At a robot's wrist, an aluminium fork plate with sunk screw heads swings ±75° with the hand. It needs a smooth cover, so that sleeves and carton edges don't catch. The plate is 6 mm thick. From the joint's axis, its round end has a radius of 27 mm, and its sides taper to a straight end 38 mm wide at 49 mm, with 4 mm corners. The bridge between the fork's plates rises 1 mm above the plate's inner face at that end. There is solid metal for a fixing on the middle line, 28 mm from the axis. The cover sees only knocks and has to come off for access to the screws. The yearly number is 100.

The cover is a shallow cap that follows the plate's outline with 0.3 mm of play. Its roof and its rim are both 2 mm thick, which is enough for knocks and easy to print. It stands 2 mm proud of the plate, and its outer edge is rounded by 2 mm so that nothing catches.

The rim stops 1.3 mm above the plate's inner face, 0.3 mm clear of the bridge, so the cap seats on the plate and not on its rim.

One countersunk M3 screw, 28 mm from the axis, holds it flush. The rim round the tapered plate keeps it from turning, so a second screw isn't needed. I print it from PA12 powder in a dark colour, unpainted, since paint would wear at the edges.

The part in OpenSCAD (millimetres):

```openscad
// Wrist cheek.

$fn = 192;

WALL = 2;
FORK_PLATE = 6;
REBATE = 1;
BRIDGE_END = 49;
FORK_RADIUS = 27;
TAPER_END = 19;
CHEEK_SCREW = 28;
CHEEK_PLAY = 0.3;
EDGE_FILLET = 2;

CHEEK_SEAT = [CHEEK_SCREW, 0, FORK_PLATE + WALL];

// The wheels (x, y, radius) at the corners of the plate.
function plate_wheels(end, grow = 0) = [
    [0, 0, FORK_RADIUS + grow],
    [BRIDGE_END - 4, 4 - end, 4 + grow],
    [BRIDGE_END - 4, end - 4, 4 + grow]
];

module plate_outline(end, grow = 0) {
    hull()
        for (w = plate_wheels(end, grow))
            translate([w[0], w[1]]) circle(w[2]);
}

// A disc from start to end along z, with its top edge rounded.
module rounded_disc(radius, start, end, fillet) {
    rotate_extrude()
        polygon(concat(
            [[0, start], [radius, start]],
            [for (a = [0:5:90])
                [radius - fillet + fillet * cos(a), end - fillet + fillet * sin(a)]],
            [[0, end]]
        ));
}

// For M3 screws to ISO 10642, flush at the seat.
module countersink(seat, depth) {
    translate(seat)
        rotate_extrude()
            polygon([[0, 1], [3.4, 1], [3.4, 0], [1.7, -1.7], [1.7, -depth - 1], [0, -depth - 1]]);
}

difference() {
    hull()
        for (w = plate_wheels(TAPER_END, CHEEK_PLAY + WALL))
            translate([w[0], w[1], 0])
                rounded_disc(w[2], REBATE + CHEEK_PLAY, FORK_PLATE + WALL, EDGE_FILLET);
    linear_extrude(FORK_PLATE) plate_outline(TAPER_END, CHEEK_PLAY);
    countersink(CHEEK_SEAT, WALL);
}
```
